- Drives a pneumatic gripper both ways over 6.9 mm at up to 0.7 MPa.
- Height 0 is the end cover's top face, where the piston rests when down.
- Cylinder: 50 mm bore from 1.9 upward; below that it widens to 51, where the lifting air enters.
- A magnet carrier rests on the piston's top at 7.5.
- The plunger's spigot, 10.95 mm across, comes down through the carrier to 4.1. An M6 × 12 low-head bolt from below (head 10 × 4) clamps the stack with 3.75 kN.
- The end cover has a 13 mm recess for the head, floor at −3.5.
- No air may leak past the bore or the spigot.
- It must not be possible to fit it upside down.
- 0 to 60 °C; 1,500 a year.

A light disc with grooves is lathe work: 6061-T6 bar, two chuckings.

The rim is 49.85 mm across. Its seal groove starts at 2.35 mm, so the quad ring stays in the true 50 mm bore even when the piston is down. The groove floor at 45.6 mm squeezes the 2.62 mm section by 16%. A 24 mm collar, 0.5 mm high, takes the stop and leaves a gap for lifting air under the rest of the face.

The 11 mm socket takes the spigot, with an O-ring groove in its wall. Its floor at 3.9 mm stays 0.2 mm clear, so the bolt clamps the stack and doesn't bottom on the spigot. The 2.9 mm web under the bolt head shears with 3,750 / (π × 10.5 × 2.9) = 39 MPa.

The head's seat is 1 mm deep, which leaves 0.5 mm below the head. At 10.5 mm across it is too small for the spigot, so the piston goes home one way up only.

The part in CadQuery (millimetres):

```python
"""Piston."""

import cadquery as cq

EDGE = 0.3  # broken edges and small lead-ins
LEAD = 0.5  # lead-in of bores, spigots and guides
BORE_D = 50
PISTON_D, PISTON_H = 49.85, 7.5
COLLAR_D, COLLAR_H = 24, 0.5
QUAD_GROOVE_D, QUAD_GROOVE_Z, QUAD_GROOVE_W = 45.6, 2.35, 3.3  # squeezes the quad ring by 16%
BOLT_SEAT_D, BOLT_SEAT_Z, BOLT_CLEAR_D = 10.5, 1, 6.6  # for DIN 7984 M6; too small for the spigot, so the piston seats one way up only
SOCKET_D, SOCKET_Z = 11, 3.9
SOCKET_GROOVE_D, SOCKET_GROOVE_Z, SOCKET_GROOVE_W = 13.3, 4.5, 2  # squeezes its 1.5 mm cord by 22%

PISTON_OUTSIDE = [(COLLAR_D / 2, 0), (COLLAR_D / 2, COLLAR_H), (PISTON_D / 2 - LEAD, COLLAR_H), (PISTON_D / 2, COLLAR_H + LEAD), (PISTON_D / 2, PISTON_H - LEAD), (PISTON_D / 2 - LEAD, PISTON_H)]
PISTON_SOCKET = [(SOCKET_D / 2 + EDGE, PISTON_H), (SOCKET_D / 2, PISTON_H - EDGE), (SOCKET_D / 2, SOCKET_Z), (BOLT_CLEAR_D / 2, SOCKET_Z)]
PISTON_SEAT = [(BOLT_SEAT_D / 2 + EDGE, 0), (BOLT_SEAT_D / 2, EDGE), (BOLT_SEAT_D / 2, BOLT_SEAT_Z), (BOLT_CLEAR_D / 2, BOLT_SEAT_Z)]

quad_groove = (
    cq.Workplane("XY", origin=(0, 0, QUAD_GROOVE_Z))
    .circle(BORE_D / 2)
    .circle(QUAD_GROOVE_D / 2)
    .extrude(QUAD_GROOVE_W)
)
socket_groove = (
    cq.Workplane("XY", origin=(0, 0, SOCKET_GROOVE_Z))
    .circle(SOCKET_GROOVE_D / 2)
    .extrude(SOCKET_GROOVE_W)
)

piston = (
    cq.Workplane("XZ")
    .polyline(PISTON_OUTSIDE + PISTON_SOCKET + PISTON_SEAT[::-1])
    .close()
    .revolve(360, (0, 0, 0), (0, 1, 0))
    .cut(quad_groove)
    .cut(socket_groove)
)

result = piston
```
